Lifting the cage off a machine's high-voltage gear must cut the power, and the interlock switch for this needs a holder on the steel floor plate, 60 a year. The holder's front stands upright, 12 mm from the cage's end wall, so that the wall keeps the plunger pressed and slides up past it when the cage is lifted. The switch snaps in from the front: its body is 14 mm high and 36 mm long, lies level and is centred 17 mm above the floor plate. Its flange of 18 x 42 mm bears on the front, and its barbs grip 2 mm behind that. Only the plunger's spring loads the holder.

The barbs decide the thickness: they grip 2 mm behind the flange, so the tab is 2 mm sheet. Thicker sheet would keep them from snapping out, and in thinner sheet the switch would rattle.

A flat piece of S235, 52 x 30 mm, is enough, laser-cut and welded by its lower edge to the floor plate. It needs no fold and no screws, and nobody can move the switch out of reach of the cage by loosening it. It is powder-coated together with that plate, but both its faces are masked round the opening, where flange and barbs bear: a coat of 0.06 to 0.1 mm on each would make the sheet 2.12 to 2.2 mm thick, and the barbs would not snap out.

The opening is 14.3 x 36.3 mm, which leaves 0.15 mm a side round the switch's body, part of it for the coat. Its middle is 17 mm above the lower edge, so almost 10 mm of sheet remain between weld and opening. At the sides and on top 8 and 6 mm remain, and the flange covers the opening all round. The upper corners are rounded to 4 mm.

The part in CadQuery (millimetres):

```python
"""Switch tab, drawn lying flat: x points up from the floor plate, whose top is x = -17, and the front is z = 0. The origin is the middle of the opening."""

import cadquery as cq

SWITCH_TAB_T = 2
SWITCH_INSET = 17
SWITCH_BODY = (14, 36)

result = (
    cq.Workplane("XY", origin=(0, 0, -SWITCH_TAB_T))
    .center((13 - SWITCH_INSET) / 2, 0)
    .rect(13 + SWITCH_INSET, 52)
    .extrude(SWITCH_TAB_T)
    .edges("|Z and >X")
    .fillet(4)
    .cut(
        cq.Workplane("XY", origin=(0, 0, -SWITCH_TAB_T))
        .rect(SWITCH_BODY[0] + 0.3, SWITCH_BODY[1] + 0.3)
        .extrude(SWITCH_TAB_T)
    )
)
```
